Upright for the open metal stand of a drinks cabinet. Four stand at the corners, between a floor rail and a top rail.

- Height from the underside of the floor rail to the top of the top rail: 741 mm.
- The rails are 18 mm square stainless tube with a 1.5 mm wall. Their outer faces are flush with the leg's, and their ends can be cut to suit it.
- Short rails of the same tube run front to back, at right angles to the floor and top rails. They butt against the rear side of the front legs and the front side of the rear legs, centred 9 mm from each end.
- A levelling foot enters from below on the leg's centreline. Its 6 mm stud rises 25 mm and its 9 mm nut 14 mm; both need free space.
- Load: up to 465 N down if the stand rocks on two legs (half of the 54 kg cabinet and 400 N of contents), and 25 N sideways with no bracing.
- No open tube end or visible joint line. Indoors, on floors that are mopped.
- 600 a year.

The sideways load decides the leg. Held rigidly at both ends, it bends to an inflection at mid-height: 25 N x 723 / 2 = 9.0 Nm. An 18 x 18 x 1.5 mm tube has a section modulus of about 500 mm³, so the stress is 18 MPa. The 465 N down adds about 5 MPa on 99 mm².

I use stainless 304, the same as the rails, so that the welds can be ground flush and the whole corner brushed bare without paint.

Both ends are sawn at 45°. The outer face is 741 mm long and the inner face 705 mm. A square cut would leave an open end to cap; the mitre closes the corner with the rail's own wall. It also joins the two hollows, which gives the foot's stud and nut their space. The 1 mm outside corner radius is that of the tube.

CAD program (CadQuery, mm):

```python
"""Leg, lying along x with its middle at the origin; the long outer face is underneath, at z = -9."""

import cadquery as cq

STAND_H, TUBE, TUBE_R = 745, 18, 1
TUBE_WALL = 1.5
GLIDE_H = 4
LEG_L = STAND_H - GLIDE_H
length = LEG_L
mitred = True

part = (
    cq.Workplane("YZ")
    .rect(TUBE, TUBE)
    .extrude(length / 2, both=True)
    .edges("|X")
    .fillet(TUBE_R)
)
bore = (
    cq.Workplane("YZ")
    .rect(TUBE - 2 * TUBE_WALL, TUBE - 2 * TUBE_WALL)
    .extrude(length, both=True)
)
part = part.cut(bore)

if mitred:
    mitre = (
        cq.Workplane("XZ")
        .polyline([
            (-length / 2, -TUBE / 2),
            (length / 2, -TUBE / 2),
            (length / 2 - TUBE, TUBE / 2),
            (-length / 2 + TUBE, TUBE / 2),
        ])
        .close()
        .extrude(TUBE, both=True)
    )
    part = part.intersect(mitre)

result = part
```
